- Carries the guide pulley of a diamond wire saw and lets the crew lower the wire by hand.
- Datum: the drive motor's axis.
- It turns on the motor's round rim, 250 mm in diameter. A fixed plate and the motor's fins leave 22 mm of width there.
- Raised, the pulley's axis is 109 mm ahead and 366 above. It must swing 38° forward and down, and stop at both ends.
- The pulley's axle has a 20 mm spigot. The wire runs 76 mm outboard of the arm's outer face.
- A fixed M16 bolt, 225 mm from the axis (112 behind, 195 above), clamps the arm with 25 kN through a 44 mm washer.
- The wire loads the pulley with 1,100 N in any direction.
- A wall stands 262 mm behind the axis, and a roof's edge juts out to 222 behind, 209 above. A deck lies 160 below.
- Slurry. 120 a year.

The wire's moment is at most 1,100 × 0.382 = 420 N m. The clamp bolt holds 25 kN × 0.15 × 0.225 = 840 N m on one bare face, so friction is enough and no teeth are needed.

Everything lies in one plane, so I cut the arm in one piece from 20 mm S235 plate, which leaves 2 mm of play in the gap. A ring of 150 mm radius with a 250.6 mm bore turns on the rim. A quadrant carries an 18 mm slot for the bolt, and the slot's ends are the stops at 0 and 38°.

The bar tapers from 70 to 56 mm. At its root, 325 mm from the pulley, 358 N m on 20 × 70 mm gives 22 MPa. The offset wire also bends it sideways: 95 N m beside the axle's hole makes 39 MPa. That hole is reamed to 20 mm, because the axle sets the pulley's line. Bore and clamping faces are masked from the powder coat.

The part in FreeCAD (millimetres):

```python
"""Arm. A tapered bar on a slotted quadrant and a ring; its origin lies on the motor's axis, x runs forward, y up and z outboard."""

import math
import FreeCAD as App
import Part
from FreeCAD import Vector

THICK = 20
DECK_Z = 346
HEAD_X, MOTOR_H = 880, 160
HEAD_Z = DECK_Z + MOTOR_H
FACE_D = 250
ELBOW, ARM_L, ARM_ANGLE = (705, 714), 325, 29
ARM_RING, ARM_PLAY, ARM_RANGE = 150, 0.6, (-38, 0)  # degrees; minus swings the arm forward and down on the rim of the motor's face
CLAMP_R, CLAMP_ANGLE, CLAMP_SLOT, CLAMP_WASHER = 225, 120, 18, (44, 6)  # M16 at 80 N m on bare faces holds 840 N m, twice the wire's moment


def polar(r, degrees, centre=Vector(0, 0, 0)):
    return centre + Vector(r * math.cos(math.radians(degrees)), r * math.sin(math.radians(degrees)), 0)


def plate(points):
    """A plate with a straight-sided outline."""
    return Part.Face(Part.makePolygon(points + points[:1])).extrude(Vector(0, 0, THICK))


def arc_slot(r, start, end, width):
    """A plate along an arc about the origin, with round ends."""
    middle, half = (start + end) / 2, width / 2
    arcs = [
        Part.Arc(polar(r + half, start), polar(r + half, middle), polar(r + half, end)),
        Part.Arc(polar(r + half, end), polar(half, end + 90, polar(r, end)), polar(r - half, end)),
        Part.Arc(polar(r - half, end), polar(r - half, middle), polar(r - half, start)),
        Part.Arc(polar(r - half, start), polar(half, start - 90, polar(r, start)), polar(r + half, start)),
    ]
    return Part.Face(Part.Wire([a.toShape() for a in arcs])).extrude(Vector(0, 0, THICK))


STUB_SEAT = 20
ARM_ROOT = Vector(ELBOW[0] - HEAD_X, ELBOW[1] - HEAD_Z, 0)
ARM_TIP = polar(ARM_L, ARM_ANGLE, ARM_ROOT)

first, last = [CLAMP_ANGLE - turn for turn in reversed(ARM_RANGE)]
inside = math.degrees((CLAMP_SLOT - 16) / 2 / CLAMP_R)

bar = plate([Vector(0, -35, 0), Vector(ARM_L + 25, -27, 0), Vector(ARM_L + 25, 29, 0), Vector(0, 35, 0)])
tip_corners = [e for e in bar.Edges if e.CenterOfMass.x > ARM_L and abs(e.CenterOfMass.z - THICK / 2) < 0.01]
bar = bar.makeFillet(3, tip_corners)
bar.Placement = App.Placement(ARM_ROOT, App.Rotation(Vector(0, 0, 1), ARM_ANGLE))

# ring and quadrant
ring = Part.makeCylinder(ARM_RING, THICK)
quadrant = arc_slot(CLAMP_R, first, last, CLAMP_WASHER[0] + 8)
web = plate([
    Vector(0, 0, 0),
    polar(ARM_RING - 5, 85),
    polar(110, ARM_ANGLE, ARM_ROOT),
    ARM_ROOT,
    polar(CLAMP_R, last),
    polar(CLAMP_R - 10, last + 5),
])
part = ring.multiFuse([web, quadrant, Part.makeCylinder(35, THICK, ARM_ROOT), bar]).removeSplitter()

part = part.cut(arc_slot(CLAMP_R, first + inside, last - inside, CLAMP_SLOT))  # its ends stop on the bolt
part = part.cut(Part.makeCylinder((FACE_D + ARM_PLAY) / 2, THICK))
part = part.cut(Part.makeCylinder(STUB_SEAT / 2, THICK, ARM_TIP))

result = part.removeSplitter()
Part.show(result)
```
